Three planet gears sit in each wheel hub of a four-wheeled robot, between a sun and a ring gear. That makes 3,600 a year.

Datum: the outer face of the planet's bearing; distances run toward the motor.
- Sun: 21 teeth. Ring: 93 internal teeth. Module 1, pressure angle 20°, centre distance 28.5 mm. Both are at least 12 wide, from −1 to 11.
- Bearing 608 (8 × 22 × 7), from 0 to 7, on a fixed pin. Its outer ring turns with the planet.
- Fixed carrier at −2, turning motor disc at 12.
- Load: 260 N at each mesh at peak, both ways; about 410 rpm at full speed.
- Grease for life, in a closed hub.

The centre distance fixes 36 teeth and an outside diameter of 38 mm. I make the gear 10 mm wide, from 0 to 10. That lies inside the width of both mates and leaves 2 mm to the carrier and to the motor disc. Bending at the tooth root is about 260 N / (10 × 1 × 0.38) = 68 MPa, which is low. Wear over the hub's life matters more, so the gear is hobbed from 42CrMo4 and hardened.

The bearing goes straight into the gear. Its outer ring turns, so the seat is a press fit, Ø21.99, ground after hardening to run true with the teeth. Behind the 7 mm seat a shoulder with a Ø18 hole stops the ring. Between bore and tooth roots there is 5.7 mm of steel. The teeth are thinned by 0.06 mm for backlash, because each planet meshes on both sides.

The model, in CadQuery:

```python
"""Planet. z runs toward the motor; the datum, the bearing's outer face, lies at z = -25."""

from math import acos, cos, pi, radians, sin, tan
import cadquery as cq

SEAT = 0.01  # a ball bearing's turning ring is pressed (k5, N7), and its standing ring slides by as much (g6, H7)
MODULE = 1
PLANET_TEETH = 36
BACKLASH = 0.06
GEAR_Z = (-26, -14)
PLANET_BEARING, PLANET_BEARING_Z = (8, 22, 7), -25  # 608


def level(z):
    return cq.Workplane("XY", origin=(0, 0, z))


def tooth_flanks(teeth, root, tip, thinner):
    """For each tooth of an involute wheel, its two flanks as points from root to tip and back. A tooth stands on +x."""
    pitch_r, angle = MODULE * teeth / 2, radians(20)
    base = pitch_r * cos(angle)

    def half_angle(r):
        a = acos(min(base / r, 1))
        return (pi * MODULE / 2 - thinner) / (2 * pitch_r) + tan(angle) - angle - tan(a) + a

    radii = [root, base, pitch_r, tip]
    polar = lambda r, a: (r * cos(a), r * sin(a))
    return [([polar(r, 2 * pi * k / teeth - half_angle(r)) for r in radii], [polar(r, 2 * pi * k / teeth + half_angle(r)) for r in radii[::-1]]) for k in range(teeth)]


def gear(teeth, z, dedendum=1.25, addendum=1.0, thinner=BACKLASH):
    root, tip = MODULE * (teeth / 2 - dedendum), MODULE * (teeth / 2 + addendum)
    flanks = tooth_flanks(teeth, root, tip, thinner)
    outline = level(z).moveTo(*flanks[-1][1][-1])
    for up, down in flanks:
        outline = (
            outline.lineTo(*up[0])
            .lineTo(*up[1])
            .threePointArc(up[2], up[3])
            .lineTo(*down[0])
            .threePointArc(down[1], down[2])
            .lineTo(*down[3])
        )
    return outline.close()


height = GEAR_Z[1] - 1 - PLANET_BEARING_Z
bearing_seat = level(PLANET_BEARING_Z).circle((PLANET_BEARING[1] - SEAT) / 2).extrude(PLANET_BEARING[2])
bore = level(PLANET_BEARING_Z).circle(18 / 2).extrude(height)

planet = (
    gear(PLANET_TEETH, PLANET_BEARING_Z)
    .extrude(height)
    .cut(bearing_seat)
    .cut(bore)
    .faces("<Z")
    .edges(cq.selectors.NearestToPointSelector((0, 0, PLANET_BEARING_Z)))  # the mouth of the bearing's seat
    .chamfer(0.5)
)

result = planet
```
